Tall loads on a transfer cart are lashed to an eye at each end of the deck. The eye reaches out through a notch in the end skirt, and this part holds the eye's root.

- It hangs from the underside of the deck, with its front face 20 mm behind the skirt's back.
- The notch is 120 mm wide and reaches 115 mm below the deck's underside. Nobody should be able to look or reach straight through it into the cart.
- The eye is 10 mm thick and 100 mm high, and stands upright on the middle of the front face, from the deck down.
- The lashing pulls with up to 6 kN, in any direction, at a point 20 mm in front of that face and 50 mm below the deck.
- It can be seen from outside. 40 a year.

The plate does two jobs: it backs the eye and closes the view through the notch. At 130 × 125 mm it covers the notch by 5 mm on each side and 10 mm below.

A pull outward and a little upward bends the plate most about its weld to the deck: 6,000 N × 56 mm = 335 N m. A section 130 mm wide and 10 mm thick has 2,170 mm³, so the stress is 155 MPa if the plate works alone. S235 takes that. At 8 mm it would be 240 MPa, past yield.

The eye's 100 mm root ends 25 mm above the lower edge, which leaves room to weld round it. The two lower corners, the only free ones, are rounded by 6 mm. The plate is laser cut, welded in and painted with the frame.

The part in FreeCAD (millimetres):

```python
"""Eye plate, drawn upright at its height on the cart: y points up, and the deck's underside is at y = 558."""

import FreeCAD as App
import Part
from FreeCAD import Vector

TREAD_D, FLANGE_D = 350, 390
AXLE_Z = FLANGE_D / 2  # the tips of the cart's wheel flanges, which run in grooves beside the sunken rails, are at y = 0
RAIL = AXLE_Z - TREAD_D / 2  # head of the rails, which belong to the building
DECK_TOP = RAIL + 550
DECK_T = 12
UNDER = DECK_TOP - DECK_T
PLATE_T = 10
EYE_PLATE = (130, 125)

bottom = UNDER - EYE_PLATE[1]
plate = Part.makeBox(*EYE_PLATE, PLATE_T, Vector(-EYE_PLATE[0] / 2, bottom, -PLATE_T / 2))

# the two lower corners
corners = [
    e for e in plate.Edges
    if abs(e.CenterOfMass.y - bottom) < 1e-6 and abs(e.CenterOfMass.z) < 1e-6
]
result = plate.makeFillet(6, corners)
Part.show(result)
```
